A light-coloured trim finishes the rear deck of a small black drone and frames its white cover. Dimensions in mm from the deck's point midway between the four rotors: x sideways, y tailward, z up.
- The deck is flat to x ±15.3 and y 43.9, with its corners cut off from (±15.3, 42.4) to (±14.1, 43.9), then falls 0.3 per mm outward. At this height the body ends at x ±19.9 and y 46.3, with its corners cut off from (±19.9, 43) to (±17.2, 46.3).
- Four through holes, 1.8 across and 2.7 deep from the deck plane, at (±16.6, 14) and (±9, 42.8).
- The cover's edge runs from (±15.9, -3) to (±11.6, 34.8). Cooling air leaves under its tail and must stay free.
- Two arm walls on each side lap onto the deck to x 18.7. At x 20 they span y 17.1 to 19.7, running 46° from x, and y 34.4 to 36.5, running 25° from x.
- It carries only handling loads and must show no fasteners.
- 100,000 needed yearly.

With handling loads only, looks and fit decide. The trim is light grey ABS, injection moulded in one piece, so both sides and the tail line up by themselves.

It is a U: a band across the tail joins two wings that run forward beside the cover. The band starts at about y 41, 6 mm behind the cover's tail, so the air gets out. The underside follows the flat deck and its sloping shoulders, and the wall is 1.1 mm thick, measured upright.

Four 1.6 mm pegs drop into the deck's holes with 0.1 mm of play a side. They locate the piece while cement holds it, so no fastener shows. Each is a cross of two 0.6 mm ribs, 1.6 mm across: a solid peg would be thicker than the 1.1 mm wall and could leave a sink mark above it.

Notches clear the arm walls by about 0.25 mm. The wings keep about 3.5 mm of width beside them. The outer edge stops about 0.2 mm inside the body's edge and has a 0.4 mm bevel, so a slight misfit does not stand out as a sharp lip. The bevel follows the deck's cut-off corners in short facets; planes set by the side and tail slopes alone would let it die out for about 1 mm at each rounded tail corner.

Each wing ends forward in a 0.5 mm radius, at about y 6.8, because its sides meet at 25° and a bare point would be sharp to the hand and hard to fill. The front notch starts square at y 15.1. If it followed the arm wall all the way out, it would leave a sliver just as sharp, 1 mm long, at (±19.2, 15.8). The gap to the wall opens to about 0.7 mm there.

CAD program (CadQuery, mm):

```python
"""Tail trim. The deck plane is at z = 31.6. The arms' outline is taken at z = 24."""

import math
import cadquery as cq

STACK = 0.3
ROTOR, POD_TURN = 50.0, 37.5  # half the spacing of the rotors; how far the motor pod at each arm's end is turned from x
NECK_END = -11.2
SEAM = 24.0
DECK = 31.6
SIDE = 20.0
DECK_PLAN, DECK_SLOPE = [(15.3, -60), (15.3, 42.4), (14.1, 43.9)], 0.3  # flat of the deck, and the fall of its shoulders
CROWN_Z = 39.2
TRIM_PLAN, TRIM_T = [(0, 41), (14.2, 40.8), (15.6, 28), (13.5, 22.5), (15.9, 5), (19.7, 17.6), (19.7, 42.8), (17.1, 46.1), (0, 46.1)], 1.1
TRIM_CORNER, TRIM_TIP, TRIM_BEVEL = 3.0, 0.5, 0.4  # TRIM_TIP: radius of the wings' front ends
TRIM_PEGS, PEG_D, PEG_RIB = [(16.6, 14), (-16.6, 14), (9, 42.8), (-9, 42.8)], 1.6, 0.6  # ribs thin enough not to sink the wall above
ARM_ROOT_IN, ARM_ROOT_OUT, ARM_TIP_HALF, ARM_WALL = 16.9, 36.6, 3.2, 1.15
ARM_LAP, ARM_FLARE = 1.4, (1.1, 14.0)  # the walls run on over the shoulder, and thicken toward the body: by, over
TAIL_RIB_Y = 35.6


def polar(r, angle):
    return r * math.cos(math.radians(angle)), r * math.sin(math.radians(angle))


def both_sides(half):
    """A whole outline from its +x half."""
    return [*half, *((-x, y) for x, y in reversed(half))]


def inset(outline, by):
    """An anticlockwise outline with its edges moved inward, all alike or each by its own amount."""
    by = by if isinstance(by, list) else [by] * len(outline)
    lines = []
    for p, q, d in zip(outline, outline[1:] + outline[:1], by):
        length = math.dist(p, q)
        nx, ny = (p[1] - q[1]) / length, (q[0] - p[0]) / length
        lines.append((nx, ny, nx * p[0] + ny * p[1] + d))
    return [((c * e - b * f) / (a * e - b * d), (a * f - c * d) / (a * e - b * d))
            for (a, b, c), (d, e, f) in zip(lines[-1:] + lines[:-1], lines)]


def block(outline, z0, z1):
    """The outline at z0, drawn up to z1."""
    return cq.Workplane("XY", origin=(0, 0, z0)).polyline(outline).close().extrude(z1 - z0)


def at_pod(x, y):
    """A point given in the frame of the rear left motor pod."""
    (ux, uy), (vx, vy) = polar(x, POD_TURN), polar(y, POD_TURN + 90)
    return ROTOR + ux + vx, ROTOR + uy + vy


def roof(rise=0.0):
    """All that lies under the deck and its sloping shoulders."""
    depth = DECK - SEAM + 3
    flat = both_sides(DECK_PLAN)
    top = [(x, y, DECK + rise) for x, y in flat]
    foot = [(x, y, DECK + rise - depth) for x, y in inset(flat, -depth / DECK_SLOPE)]
    slopes = [[a, b, c, d] for a, b, c, d in zip(top, top[1:] + top[:1], foot[1:] + foot[:1], foot)]
    faces = [cq.Face.makeFromWires(cq.Wire.makePolygon(points, close=True)) for points in (top, foot, *slopes)]
    return cq.Workplane(obj=cq.Solid.makeSolid(cq.Shell.makeShell(faces)))


def arm_plan(inner=0.0, tip=0.0, outer=0.0, root=0.0):
    """The rear left arm from above, each side moved inward."""
    plan = [(SIDE, ARM_ROOT_IN), at_pod(NECK_END, -ARM_TIP_HALF), at_pod(NECK_END, ARM_TIP_HALF), (SIDE, ARM_ROOT_OUT)]
    return inset(plan, [inner, tip, outer, root])


def arm_gap(wall=ARM_WALL):
    """The room between the arm's walls, which thicken toward the body."""
    thicker, over = ARM_FLARE
    plain, knees, narrow = arm_plan(wall, -1, wall), arm_plan(wall, -1, wall, over), arm_plan(wall + thicker, -1, wall + thicker, -3)
    return [narrow[0], knees[0], *plain[1:3], knees[3], narrow[3]]


def arm_notches():
    """Room in the trim's edge for the walls of a rear arm. The front notch starts square, so that it leaves no sliver."""
    corner, *others = arm_plan(-STACK / 2, 0, -STACK / 2, -ARM_LAP - STACK / 2)
    whole, between = [corner, (SIDE, corner[1]), *others], arm_gap(ARM_WALL + STACK / 2)
    return block(whole, SEAM, CROWN_Z).cut(block(between, SEAM, CROWN_Z))


def shoulder_fall(x, y):
    """How far the deck's shoulder has fallen at a point outside the flat, on the +x half."""
    sides = zip(DECK_PLAN, [*DECK_PLAN[1:], (0, DECK_PLAN[-1][1])])
    return DECK_SLOPE * max(((x - a) * (d - b) - (y - b) * (c - a)) / math.dist((a, b), (c, d)) for (a, b), (c, d) in sides)


def trim_edge():
    """Points along the trim's outer edge, close together round its tail corner."""
    centres, tail = inset(TRIM_PLAN, TRIM_CORNER)[6:8], TRIM_PLAN[-1]
    rounds = zip(centres, (range(5, 38, 10), range(45, 90, 10)))
    corner = [(x + u, y + v) for (x, y), angles in rounds for u, v in (polar(TRIM_CORNER, a) for a in angles)]
    return [*TRIM_PLAN[4:6], *corner, (15.1, tail[1]), tail]  # from x 15.1 outward the deck's diagonal shoulder lowers the tail edge


def trim_bevel(start, end):
    """The plane of the bevel between two points of the trim's outer edge."""
    p, q = (cq.Vector(x, y, DECK + TRIM_T - TRIM_BEVEL - shoulder_fall(x, y)) for x, y in (start, end))
    along = (q - p).normalized()
    out = along.cross(cq.Vector(0, 0, 1)).normalized()
    return cq.Plane(origin=p, xDir=along, normal=out + out.cross(along))


# a cross of two ribs
ribs = (
    cq.Workplane("XY", origin=(0, 0, SEAM)).rect(2 * PEG_D, PEG_RIB).extrude(CROWN_Z - SEAM)
    .union(cq.Workplane("XY", origin=(0, 0, SEAM)).rect(PEG_RIB, 2 * PEG_D).extrude(CROWN_Z - SEAM))
)
one_peg = (
    cq.Workplane("XZ")
    .polyline([(0, DECK - 2.8), (PEG_D / 2 - 0.3, DECK - 2.8), (PEG_D / 2, DECK - 2.4), (PEG_D / 2, DECK + 1), (0, DECK + 1)])
    .close()
    .revolve(360, (0, 0, 0), (0, 1, 0))
    .rotate((0, 0, 0), (0, 0, 1), 45)  # keeps the seam between the ribs
    .intersect(ribs)
)

trim = block(TRIM_PLAN, SEAM, CROWN_Z)
trim = (
    trim.edges("|Z")
    .filter(lambda e: e.Center().x > DECK_PLAN[0][0] and e.Center().y > TAIL_RIB_Y)
    .fillet(TRIM_CORNER)
)
trim = trim.edges("|Z").edges("<Y").fillet(TRIM_TIP)
trim = trim.intersect(roof(TRIM_T)).cut(roof()).cut(arm_notches())
for start, end in zip(trim_edge(), trim_edge()[1:]):
    trim = trim.cut(cq.Workplane(trim_bevel(start, end)).rect(200, 200).extrude(50))
trim = trim.mirror("YZ", union=True)
for x, y in TRIM_PEGS:
    trim = trim.union(one_peg.translate((x, y, 0)).intersect(roof(TRIM_T / 2)))

result = trim
```
